Two jaws of a carton gripper are kept centred by a pinion between two round racks, one rack from each jaw. This part houses the pinion and guides the racks.

- Datum: the flat underside of a fixed block, 50 mm wide in x; y is the jaws' direction, depths go down.
- The block has M8 threads at y = ±33, x = 0.
- Racks: 15 mm round, along y, at x = ±28.5, depth 23.5, with 100 mm of travel.
- Pinion: 48 mm over its teeth, 30 mm high, vertical, on a 12 mm pin. Its teeth take the lowest 17 mm and must face the racks.
- If one cylinder fails, both racks push the pinion the same way with 1.7 kN each.
- Closed jaws leave 210 mm in y. Cartons begin at depth 68.
- The gripper must stay light.
- 600 a year.

Light weight and crossing bores suggest a block milled from 6061-T6, 90 × 100 × 48 mm. Its 100 mm length guides each rack in a 15.5 mm bore, with 0.25 mm of play all round.

A 50 mm pocket, 31 mm deep, takes the pinion from above with 1 mm to spare around and over it. The fixed block then covers the pocket, so the pinion needs no other retention. The pocket breaks into both bores, where the teeth meet. It is cut after them, so the drill never runs into an open side.

The floor holds the pin, and 17 mm of it is enough. At 3.4 kN, acting 16 mm from the floor's middle, the pin presses with 17 + 94 = 111 MPa at the hole's edge, well under the alloy's 275 MPa yield. The hole is reamed for a press fit.

Two 9 mm holes take long M8 screws from below. Anodising protects the bores from wear.

The part in FreeCAD (millimetres):

```python
"""Rack guide. z rises from its underside; its top, z = 48, lies against the fixed block, at depth 0."""

import FreeCAD as App
import Part
from FreeCAD import Vector

CLEAR = {3: 3.4, 4: 4.5, 5: 5.5, 6: 6.6, 8: 9, 10: 11, 12: 13.5, 16: 17.5, 20: 22}


def pair(x, y=0):
    return [(-x, -y), (x, y)]


NECK_HIGH = 120
BED = (340, 644, 15)
BED_UNDER = -NECK_HIGH - BED[2]
CARRIAGE = (48, 104, 40)
JAW_AT, JAW_STROKE = 215, 100  # inner face of an open clamp plate
HANGER = (105, 155, 75)
HANGER_TOP = BED_UNDER - CARRIAGE[2]
CYLINDER_AT = (0, 6)
CYLINDER_NOSE = 37
ROD_LEVEL = HANGER_TOP - HANGER[1] / 2 + CYLINDER_AT[1]
ROD_BLOCK = (50, 2 * (JAW_AT - JAW_STROKE - CYLINDER_NOSE), 140)
RACK_MODULE, RACK_PINION_TEETH, RACK_PINION, RACK_AXLE = 1.5, 30, (17, 30, 30), (12, 45)  # the pinion's face, hub and height
RACK, RACK_DROP = (15, 225), 52  # under the piston rods
RACK_X = RACK_MODULE * (RACK_PINION_TEETH / 2 - 1) + RACK[0] / 2
RACK_GUIDE, RACK_GUIDE_SCREWS = (90, 100, 48), pair(0, 33)
RACK_GUIDE_UNDER = BED_UNDER - ROD_BLOCK[2] - RACK_GUIDE[2]
RACK_POCKET = Part.makeCylinder(50 / 2, RACK_PINION[2] + 1, Vector(0, 0, RACK_GUIDE[2] - RACK_PINION[2] - 1))
RACK_AXLE_HOLE = Part.makeCylinder(RACK_AXLE[0] / 2, 19)
RACK_GUIDE_HOLES = [RACK_AXLE_HOLE]
for x, y in RACK_GUIDE_SCREWS:
    RACK_GUIDE_HOLES.append(Part.makeCylinder(CLEAR[8] / 2, RACK_GUIDE[2] + 0.5, Vector(x, y, RACK_GUIDE[2]), Vector(0, 0, -1)))
for x, z in pair(RACK_X):
    start = Vector(x, RACK_GUIDE[1] / 2, ROD_LEVEL - RACK_DROP - RACK_GUIDE_UNDER)
    RACK_GUIDE_HOLES.append(Part.makeCylinder((RACK[0] + 0.5) / 2, RACK_GUIDE[1] + 1, start, Vector(0, -1, 0)))

guide = Part.makeBox(*RACK_GUIDE, Vector(-RACK_GUIDE[0] / 2, -RACK_GUIDE[1] / 2, 0))
guide = guide.cut(RACK_POCKET)
for hole in RACK_GUIDE_HOLES:
    guide = guide.cut(hole)

result = guide
Part.show(result)
```
